In a robot's elbow a toothed belt runs next to six motor leads. The guard keeps them apart and holds the bush in which a cable tube turns.

Datum: the tube's axis, y to the side, z up. The guard stands on three posts with M5 threads, at (18, 36), (18, −36) and (−80.2, 38).

- Bush: 25.8 mm across, two M3 screws at z ±17. It must be placed by the posts alone.
- Belt: 60 mm across round the tube, 47 mm round the motor pulley at y −67.2. That pulley's end screw stands 1.3 mm past the post tops.
- Leads, all to be held: 8 mm at (39, −27), 6 mm at (41, −15), 5 mm at (41, 7), (41, 15), (41, 23) and (41, 31).
- Rough cast walls: y −100 and +47, z ±45.

Current-carrying leads rub here for years. 400 a year.

Everything lies in one plane, so the guard is a flat plate. I choose 5 mm acetal: it is smooth against the leads, does not conduct, and is thick enough for the bush's two M3 threads. A laser cuts the whole outline, including the comb.

The far edge is the comb. Each lead has a round seat 0.2 mm under its diameter, reached through a gap of 0.8 diameters. Leads snap in sideways and are gripped, with no ties.

The plate reaches y −91, just past the belt's loop round the motor pulley. A 24 mm opening there clears the pulley's end screw. The bush sits in a 26 mm hole.

Comb edge and upper ears stop 2 mm short of the cast walls. If the guard touched that rough surface, the casting and not the posts would place the bush. Three 5.5 mm holes take the post screws.

The part in FreeCAD (millimetres):

```python
"""Belt guard, flat on z = 0. The brief's y runs along x here and its z along y, and the tube's axis stands at (0, 130)."""

import math
import FreeCAD as App
import Part
from FreeCAD import Vector

DROP = 130
ORIGIN = (0, 0)
CLEAR = {2.5: 2.9, 3: 3.4, 4: 4.5, 5: 5.5, 6: 6.6, 8: 9, 10: 11, 12: 13.5}


def polar(r, angle, at=ORIGIN):
    return at[0] + r * math.cos(math.radians(angle)), at[1] + r * math.sin(math.radians(angle))


def ring(pcd, count, start=0, at=ORIGIN):
    return [polar(pcd / 2, start + 360 * k / count, at) for k in range(count)]


def grid(wide, high, at=ORIGIN):
    return [(at[0] + u * wide / 2, at[1] + v * high / 2) for u, v in ((1, 1), (-1, 1), (-1, -1), (1, -1))]


J4_AXIS = (0, DROP)
ELBOW_FAR = 53
J4_CENTRES = 67.2
J4_MOTOR_AXIS = (-J4_CENTRES, DROP)
J4_PLATE_SCREWS = grid(26, 76, J4_MOTOR_AXIS)
ELBOW_WALL = 6
BELT_GUARD_THICK = 5
GUARD_POSTS = [(18, DROP + s * 36) for s in (-1, 1)]
GUARD_SCREWS = [*GUARD_POSTS, J4_PLATE_SCREWS[1]]
COMB_EDGE, GUARD_EAR = ELBOW_FAR - ELBOW_WALL - 2, DROP + 43  # the comb and the upper ears stay 2 from the elbow's walls, which are left as cast
LINER_BUSH = 26
BUSH_SCREWS = ring(34, 2, 90, J4_AXIS)
COMB = {"J3 power": (8, 39, 103), "J3 encoder": (6, 41, 115), "J5 power": (5, 41, 137), "J6 power": (5, 41, 145), "J5 encoder": (5, 41, 153), "J6 encoder": (5, 41, 161)}  # diameter, y, z


def outline(*corners):
    """A polygon; a corner's third number is its radius."""
    points = [Vector(c[0], c[1], 0) for c in corners]
    bends = []
    for i, (point, corner) in enumerate(zip(points, corners)):
        if len(corner) < 3:
            bends.append((point,))
            continue
        radius = corner[2]
        back = (points[i - 1] - point).normalize()
        ahead = (points[(i + 1) % len(points)] - point).normalize()
        half = back.getAngle(ahead) / 2
        reach = radius / math.tan(half)
        middle = point + (back + ahead).normalize() * (radius / math.sin(half) - radius)
        bends.append((point + back * reach, middle, point + ahead * reach))
    edges = []
    for i, bend in enumerate(bends):
        edges.append(Part.LineSegment(bends[i - 1][-1], bend[0]).toShape())
        if len(bend) == 3:
            edges.append(Part.Arc(*bend).toShape())
    return Part.Face(Part.Wire(edges))


def round_holes(d, points):
    return [Part.makeCylinder(d / 2, BELT_GUARD_THICK + 2, Vector(x, y, -1)) for x, y in points]


face = outline((-91, 100, 3), (4, 100), (10, 88, 2), (30, 88, 2), (36, 93), (COMB_EDGE, 93), (COMB_EDGE, 167), (36, 167),
               (30, GUARD_EAR, 2), (8, GUARD_EAR, 2), (2, 166), (-68, 166), (-72, GUARD_EAR, 2), (-88, GUARD_EAR, 2), (-91, 166))

notches = []
for d, y, z in COMB.values():
    slot = Part.makeBox(20, 0.8 * d, BELT_GUARD_THICK + 2, Vector(y, z - 0.4 * d, -1))
    notches.append(round_holes(d - 0.2, [(y, z)])[0].fuse(slot))

openings = [
    *round_holes(LINER_BUSH, [J4_AXIS]),
    *round_holes(24, [J4_MOTOR_AXIS]),
    *round_holes(CLEAR[5], GUARD_SCREWS),
    *notches,
    *round_holes(3, BUSH_SCREWS),  # bush screws, tapped through
]

result = face.extrude(Vector(0, 0, BELT_GUARD_THICK)).cut(openings).removeSplitter()
Part.show(result)
```
